Design the left outer skin of a driverless truck's frame, 20 a year. It closes the cabinet and the long leg ahead of it, and shares the 25 kN that a wheel unit pushes up at x = 2,845. x runs from the truck's back, z from the floor; the outer face is at y = 950.

- Cabinet: to x = 690, z = 1,340. A hood slopes at 45 degrees from x = 330 to z = 1,075 at the back.
- Leg: z = 80 to 420, tip at x = 3,200.
- Scanner recesses, up to z = 300: 155 long at the back, 185 at the tip.
- Rear wall starts at y = 795, the leg's inner wall at y = 602.
- Five chevron lamps, 160 high, from x = 1,848 at a pitch of 120, centred at z = 247.
- Lifting bosses, 50 mm: x = 325 and 1,747, z = 330.
- Stop-button well, 68 mm: x = 361, z = 1,222.
- Hatch: x = 200 to 590, z = 450 to 910.
- Lidar in the front corner: z = 325 to 398.
- Bumper along the side and the tip, centred at z = 90. Its 4 mm cables come through the wall at that height, at x = 600 in the side and y = 680 in the tip.

The wall has to be a skin and the outer side of a loaded leg at once. I make it from one S235 plate, 8 mm thick, that runs unbroken from the cabinet into the leg. A joint at x = 690 would put a butt weld at the step from cabinet to leg, where stress gathers. The plate's own inner corner there, at z = 420, is rounded at 20, because a crack could start from a sharp one.

The plate is laser-cut with all its openings and then bent at both ends, to outside radii of 80 at the back and 60 at the tip. The bends bring it round to the rear wall and to the leg's inner wall, so no weld lies on the truck's upright corners. The lidar's window is a gap of 73 in the front bend.

Lamps get five separate chevron openings instead of one long slot, so that strips of plate between them still tie the leg's upper and lower edges together. Corners of the chevrons are rounded at 5 and those of the recesses at 4. Bumper screws go into M5 threads in the plate, five along the side and two at the tip.

The part in CadQuery (millimetres):

```python
"""Side wall left, lying on its outer face: x is the truck's x, y is the height above the floor, and z runs inward from the outer face."""

import cadquery as cq

LENGTH, HALF_WIDTH, SKIRT = 3200, 950, 80
LEG_TOP, LEG_IN = 420, 590
CABINET = 690
SIDE_TOP = 1340
RIDGE = 330
EAVES = 1075
REAR_ROUND, TIP_ROUND = 80, 60
WALL = 8
INNER_WALL = 12
SEAT = 25
LEG_INSIDE = LEG_IN + INNER_WALL
REAR_RECESS = 155
TIP_RECESS = 185
RECESS_TOP = 300
EDGE_HIGH = 20
SIDE_EDGE_SCREWS = [250 + 668 * k for k in range(5)]
TIP_EDGE_SCREWS = (630, 725)
CHEVRON_X, CHEVRON_Z, CHEVRON_PITCH, CHEVRONS = 1848, 247, 120, 5
CHEVRON_HALF, CHEVRON_STROKE, CHEVRON_POINT = 80, 52, 58
RING_X, RING_Z = (325, 1747), 330  # lifting rings
STOP_BUTTON = (361, 1222)
BUTTON_WELL = 68
HATCH_X = (200, 590)
HATCH_Z = (450, 910)
TIP_LIDAR_Z, LIDAR_WINDOW = RECESS_TOP + SEAT, 73  # sill and height of the lidar's window at the tip
SIDE_EDGE_WAY = 600
TIP_EDGE_WAY = (3150, 680)


def corner(x, y, z):
    return cq.selectors.NearestToPointSelector((x, y, z))


def fold(x, y0, y1, radius, turn):
    """Bends the sheet up by 90 degrees along its edge at x, from y0 to y1; radius is the outer one. turn is 1 at the rear, -1 at the tip."""
    return (
        cq.Workplane("YZ", origin=(x, 0, 0))
        .moveTo(y0, 0)
        .rect(y1 - y0, WALL, centered=False)
        .revolve(90, (0, radius), (turn, radius))
    )


def chevron(x, z):
    h, s, p = CHEVRON_HALF, CHEVRON_STROKE, CHEVRON_POINT
    points = [(x, z - h), (x + s, z - h), (x + s + p, z), (x + s, z + h), (x, z + h), (x + p, z)]
    return cq.Workplane("XY").polyline(points).close().extrude(WALL).edges("|Z").fillet(5)


tip = LENGTH - TIP_ROUND

# outer sheet
wall = (
    cq.Workplane("XY")
    .polyline([
        (REAR_ROUND, RECESS_TOP), (REAR_RECESS, RECESS_TOP), (REAR_RECESS, SKIRT),
        (LENGTH - TIP_RECESS, SKIRT), (LENGTH - TIP_RECESS, RECESS_TOP),
        (tip, RECESS_TOP), (tip, LEG_TOP), (CABINET, LEG_TOP), (CABINET, SIDE_TOP), (RIDGE, SIDE_TOP),
        (REAR_ROUND + 15, SIDE_TOP - RIDGE + REAR_ROUND + 15), (REAR_ROUND + 5, EAVES), (REAR_ROUND, EAVES),
    ])
    .close()
    .extrude(WALL)
)
wall = wall.edges(corner(REAR_RECESS, RECESS_TOP, WALL / 2)).fillet(4)
wall = wall.edges(corner(LENGTH - TIP_RECESS, RECESS_TOP, WALL / 2)).fillet(4)
wall = wall.edges(corner(CABINET, LEG_TOP, WALL / 2)).fillet(20)  # the 20 eases the stress at the step from cabinet to leg

for k in range(CHEVRONS):
    wall = wall.cut(chevron(CHEVRON_X + k * CHEVRON_PITCH, CHEVRON_Z))

hatch = (
    cq.Workplane("XY")
    .moveTo(HATCH_X[0], HATCH_Z[0])
    .rect(HATCH_X[1] - HATCH_X[0], HATCH_Z[1] - HATCH_Z[0], centered=False)
    .extrude(WALL)
    .edges("|Z")
    .fillet(10)
)
wall = (
    wall.cut(hatch)
    .pushPoints([(x, RING_Z) for x in RING_X]).circle(50.4 / 2).cutBlind(WALL)
    .pushPoints([STOP_BUTTON]).circle(BUTTON_WELL / 2).cutBlind(WALL)
    .pushPoints([(x, SKIRT + EDGE_HIGH / 2) for x in SIDE_EDGE_SCREWS]).circle(5 / 2).cutBlind(WALL)
    .pushPoints([(SIDE_EDGE_WAY, SKIRT + EDGE_HIGH / 2)]).circle(7 / 2).cutBlind(WALL)
)

# rear flange
back = (
    cq.Workplane("YZ")
    .moveTo(RECESS_TOP, REAR_ROUND)
    .rect(EAVES - RECESS_TOP, REAR_RECESS - REAR_ROUND, centered=False)
    .extrude(WALL)
)
wall = wall.union(fold(REAR_ROUND, RECESS_TOP, EAVES, REAR_ROUND, 1)).union(back)

# tip flange, its bend open at the lidar's window
front = (
    cq.Workplane("YZ", origin=(LENGTH - WALL, 0, 0))
    .polyline([
        (LEG_TOP, TIP_ROUND), (RECESS_TOP, TIP_ROUND), (RECESS_TOP, TIP_RECESS), (SKIRT, TIP_RECESS),
        (SKIRT, HALF_WIDTH - LEG_INSIDE), (LEG_TOP, HALF_WIDTH - LEG_INSIDE),
    ])
    .close()
    .extrude(WALL)
    .edges(corner(LENGTH - WALL / 2, RECESS_TOP, TIP_RECESS))
    .fillet(4)
    .pushPoints([(SKIRT + EDGE_HIGH / 2, HALF_WIDTH - y) for y in TIP_EDGE_SCREWS]).circle(5 / 2).cutBlind(WALL)
    .pushPoints([(SKIRT + EDGE_HIGH / 2, HALF_WIDTH - TIP_EDGE_WAY[1])]).circle(7 / 2).cutBlind(WALL)
)
for low, high in [(TIP_LIDAR_Z + LIDAR_WINDOW, LEG_TOP), (RECESS_TOP, TIP_LIDAR_Z)]:
    wall = wall.union(fold(tip, low, high, TIP_ROUND, -1))
wall = wall.union(front)

result = wall
```
